Behind the round circuit board of a turning display, something must guide a battery drawer and form the socket for a data plug, each one way up only. From the board's rear face and centre: the drawer is 14.2 mm wide and 6 mm high, its underside 6.5 mm down with a 5.7 mm wide channel along it, and it slides in radially, through a housing opening that reaches from 0.2 to 6.6 mm down, 30 degrees right of the top, until two sprung arms end 4.8 mm from the centre, with barbs at 6 mm; a 3 mm wide contact spring stands under the battery. The socket is 11 by 4 mm, 28 degrees left of the top, and begins 20.9 mm from the centre. Screws of 1.7 mm pass at (±20, 13.8) and (−4.2, 12.9) mm, a fixed steel plate lies 8.4 mm down, the housing wall is at 27 mm radius, the drawer should hold against about 10 N, and 50,000 are needed yearly.

Two guides with fixed positions on one board are best made as one piece, and ABS moulds the thin walls and snap details. Both rooms are open toward the board, which closes them, so the mould needs no slides.

The drawer's channel is 14.6 mm wide at the board and narrows by its draft to 14.5 mm at the floor, which leaves 0.13 mm clear each side at the drawer's underside. It has 0.9 mm walls and a 1.2 mm floor. The box ends 7.8 mm down, 0.6 mm clear of the steel plate. Bumps in the side walls catch the barbs by about 0.4 mm.

Two rails, 0.6 mm high, run in the drawer's underside channel and block it upside down: on them it would need 6.6 mm, and the housing's opening is 6.4 mm high. They stand 3.3 mm apart, so they also keep the 3 mm contact spring in line. A single off-centre rail does the same for the data plug, whose socket floor is 1 mm thick.

Three screw lugs, 1 mm thick, hold the box to the board; the middle one ties the two rooms together.

The model, in CadQuery:

```python
"""Cell box.

x and y run from the board's centre, right and up as the display is read.
z runs toward the board, whose rear face is at z = 21 (BOARD_Z).
"""

import math
import cadquery as cq

SMALL_D = 1.7
SMALL_L = 5
LONG_L = 6
SEAM_Z = 14.4
BEZEL_R = 29.5
PORT_ANGLE = 28
PORT_W, PORT_H, PORT_END = 11, 4, 20.9  # socket for the five-contact data plug
BOARD_R = 26.6
BOARD_Z = 21
BOX_SCREWS = [(-20, 13.8), (20, 13.8), (-4.2, 12.9)]  # the middle one clears the cell drawer
DRAWER_ANGLE = -30
DRAWER_W = 14.2
ARM_X = 6.5
ARM_T = 0.8
ARM_END = 4.8
BARB_Y = 6
CATCH = 0.4
BOX_Z, BOX_WALL, BOX_END, RAIL_X, RAIL_W, RAIL_H, SLIGHT = 13.2, 0.9, 7, 2.1, 0.9, 0.6, 0.6
TOE_Y = 23


def slope(length, angle):
    return abs(length) * math.tan(math.radians(angle))


def channel_plan(wall):
    """The drawer's channel, with a pocket for each arm; without a wall, also the bumps that their barbs catch behind."""
    half, bump = DRAWER_W / 2 + 0.2 + wall, DRAWER_W / 2 - CATCH + 0.05
    inner = ARM_X - 2 * ARM_T - wall
    start, end = ARM_END - 0.4 - wall, BOX_END - wall
    plan = (
        cq.Sketch()
        .polygon([(-half, start), (-inner, start), (-inner, end), (inner, end), (inner, start),
                  (half, start), (half, start + BEZEL_R), (-half, start + BEZEL_R), (-half, start)])
        .vertices()
        .fillet(0.3 + wall / 2)
        .reset()
    )
    for side in (-1, 1) if not wall else ():
        plan = plan.polygon([(side * half, BARB_Y), (side * bump, BARB_Y + half - bump), (side * bump, BARB_Y + 1.2),
                             (side * half, BARB_Y + 2.4), (side * half, BARB_Y)], mode="s")
    return plan


def socket_plan(wall):
    return (
        cq.Sketch()
        .rect(PORT_W + 2 * wall, 10)
        .vertices()
        .fillet(0.3 + wall)
        .reset()
        .moved(cq.Location(cq.Vector(0, PORT_END - wall + 5, 0)))
    )


def sunk(plan, floor):
    """A plan taken from the board down to the floor, its sides leaning in slightly."""
    rim = plan.wires().val()
    foot = rim.offset2D(-slope(BOARD_Z - floor, SLIGHT), "intersection")[0]
    solid = cq.Solid.makeLoft([
        rim.moved(cq.Location(cq.Vector(0, 0, BOARD_Z))),
        foot.moved(cq.Location(cq.Vector(0, 0, floor))),
    ])
    return cq.Workplane(obj=solid)


def turned(body, angle):
    return body.rotate((0, 0, 0), (0, 0, 1), angle)


def room(plan, floor, angle, rails, start):
    ribs = (
        cq.Workplane("XY", origin=(0, 0, floor))
        .pushPoints([(x, start) for x in rails])
        .box(RAIL_W, TOE_Y + 1.5 - start, RAIL_H, centered=(True, False, False))
    )
    return turned(sunk(plan, floor).cut(ribs), angle)


def box_rooms():
    """Channel and socket, open to the board. Rails in the one and an offset key in the other let drawer and plug in one way up."""
    channel = room(channel_plan(0), SEAM_Z, DRAWER_ANGLE, (-RAIL_X, RAIL_X), BOX_END)
    socket = room(socket_plan(0), BOARD_Z - PORT_H, PORT_ANGLE, (PORT_W / 3,), PORT_END)
    return channel.union(socket)


def box_limit():
    return (
        cq.Workplane("XZ")
        .polyline([(0, BOX_Z), (BOARD_R - slope(BOARD_Z - BOX_Z, 3), BOX_Z), (BOARD_R, BOARD_Z), (0, BOARD_Z)])
        .close()
        .revolve(360, (0, 0, 0), (0, 1, 0))
    )


box = turned(sunk(channel_plan(BOX_WALL), BOX_Z), DRAWER_ANGLE).union(
    turned(sunk(socket_plan(BOX_WALL), BOARD_Z - PORT_H - 1), PORT_ANGLE)
)

# a lug for each screw; the middle one ties socket and channel
lug_h = LONG_L - SMALL_L
*outer, (x, y) = BOX_SCREWS
box = box.union(
    cq.Workplane("XY")
    .box(9, 10, lug_h, centered=False)
    .edges("|Z")
    .fillet(1.5)
    .translate((x - 2.2, y - 2.2, BOARD_Z - lug_h))
)
for x, y in outer:
    box = box.union(
        cq.Workplane("XY", origin=(0, 0, BOARD_Z - lug_h))
        .center(0.9 * x, y + 1)
        .slot2D(2 * math.hypot(0.1 * x, 1) + 4.4, 4.4, math.degrees(math.atan2(-1, 0.1 * x)))
        .extrude(lug_h)
    )

box = box.intersect(box_limit()).cut(box_rooms())
box = box.cut(
    cq.Workplane("XY").pushPoints(BOX_SCREWS).circle(SMALL_D / 2 + 0.15).extrude(BOARD_Z + 1)
)

result = box
```
